- Fixed centre of a drone's outer-rotor motor: holds stator and bearings, and closes the motor's underside.
- Datum: rotor axis and the flat deck below; heights go up.
- Deck: four M4 screws from below on a 34 mm square; a 14 mm cable hole 28 mm from the axis, filled up to height 8 by a push-in bush for the cables.
- Two 6001 bearings (12 x 28 x 8) at heights 0 to 8 and 21 to 29, with spacers between. They go in from below.
- Stator: bore 36.04, 96 outside, 16 tall, bonded on from height 13. Windings hang 3 mm lower, between radii 35 and 44.5.
- The magnet ring spins between radii 48.5 and 52, from height 7.5 up. The bell's underside is at 33. A 16 mm boss in its middle reaches down to the upper bearing at 29, and twelve cooling slots go through its top between radii 29 and 43.
- Thrust 211 N upward through the upper bearing; torque 9 N m peak.
- Winding heat must reach the deck. Rain and dust.
- 18,000 a year.

Heat and accurate bearing seats both ask for metal, and 18,000 a year pays for a die. A380 is cast close to size, and only the fits are turned.

The neck is 36 mm outside with a 27.99 mm bore, leaving a 4 mm wall. The bore runs straight from the foot to height 29, so both bearing seats are cut in one chucking with the foot face and stay in line. A 2 mm lip above it, open to 24 mm, stops the upper bearing. Thrust pulls that bearing up against the lip: 211 N on 163 mm² is 1.3 MPa. The neck ends at 31, 2 mm below the bell.

A ledge at height 13 seats the stator. Below it the foot is 7 mm thick, which gives the four M4 threads their length and carries heat to the deck.

The plate then thins and rises to a 104 mm rim. Its top is at 6.5 mm, 1 mm under the spinning magnets, so it shields the motor from below without touching.

Rain comes in through the bell's slots, and the plate's floor at height 4 lies 2.5 mm below the rim. The bush closes the cable hole, so a plate without drains would fill to the rim, 1 mm under the magnets. Two 5 mm holes 34 mm from the axis let the water out, a quarter turn to either side of the cable hole, where they open beside the 56 mm wide deck.

CAD program (FreeCAD, mm):

```python
"""Motor base. z points up from 49 mm below the deck, so the brief's heights are z - DECK_Z."""

import FreeCAD as App
import Part
from FreeCAD import Vector

SIDES = (1, -1)
DECK_Z = 49
MOTOR_D, MOTOR_BOLT, PHASE_X, PHASE_HOLE = 104, 17, 28, 14
BEARING = (12, 28, 8)
BEARING_SEAT = 27.99
UPPER_BEARING_Z, NECK_D, NECK_TOP, STATOR_Z, SHOULDER_BORE = 70, 36, 80, 62, 24
BASE_FOOT_R = 31
BASE_RIM = (53, 55.5)
DRAIN_D, DRAIN_R = 5, 34  # through the plate's floor, clear of the deck's sides
LEAD_IN = 0.5


def turned(profile):
    """Revolves (radius, height) points about the z axis."""
    points = [Vector(r, 0, z) for r, z in profile]
    face = Part.Face(Part.makePolygon(points + points[:1]))
    return face.revolve(Vector(0, 0, 0), Vector(0, 0, 1), 360)


CORNERS = [(sx, sy) for sx in SIDES for sy in (-1, 1)]
MOTOR_BOLTS = [(x * MOTOR_BOLT, y * MOTOR_BOLT) for x, y in CORNERS]
BEARING_TOP = UPPER_BEARING_Z + BEARING[2]

r, seat, neck = MOTOR_D / 2, BEARING_SEAT / 2, NECK_D / 2

base = turned([
    (seat, DECK_Z + LEAD_IN),
    (seat + LEAD_IN, DECK_Z),
    (BASE_FOOT_R, DECK_Z),
    (r - 0.3, BASE_RIM[0]),
    (r, BASE_RIM[1]),
    (r - 3, BASE_RIM[1]),
    (BASE_FOOT_R + 6, DECK_Z + 4),
    (BASE_FOOT_R - 1, DECK_Z + 4),
    (BASE_FOOT_R - 2, DECK_Z + 7),
    (neck + 2.5, DECK_Z + 7),
    (neck + 2, STATOR_Z),
    (neck, STATOR_Z),
    (neck, NECK_TOP - LEAD_IN),
    (neck - LEAD_IN, NECK_TOP),
    (SHOULDER_BORE / 2, NECK_TOP),
    (SHOULDER_BORE / 2, BEARING_TOP),
    (seat, BEARING_TOP),
])

bores = [Part.makeCylinder(PHASE_HOLE / 2, 8, Vector(PHASE_X, 0, DECK_Z))]
bores += [Part.makeCylinder(DRAIN_D / 2, 5, Vector(0, s * DRAIN_R, DECK_Z)) for s in SIDES]
bores += [Part.makeCylinder(4 / 2, 9, Vector(x, y, DECK_Z)) for x, y in MOTOR_BOLTS]

result = base.cut(bores)
Part.show(result)
```
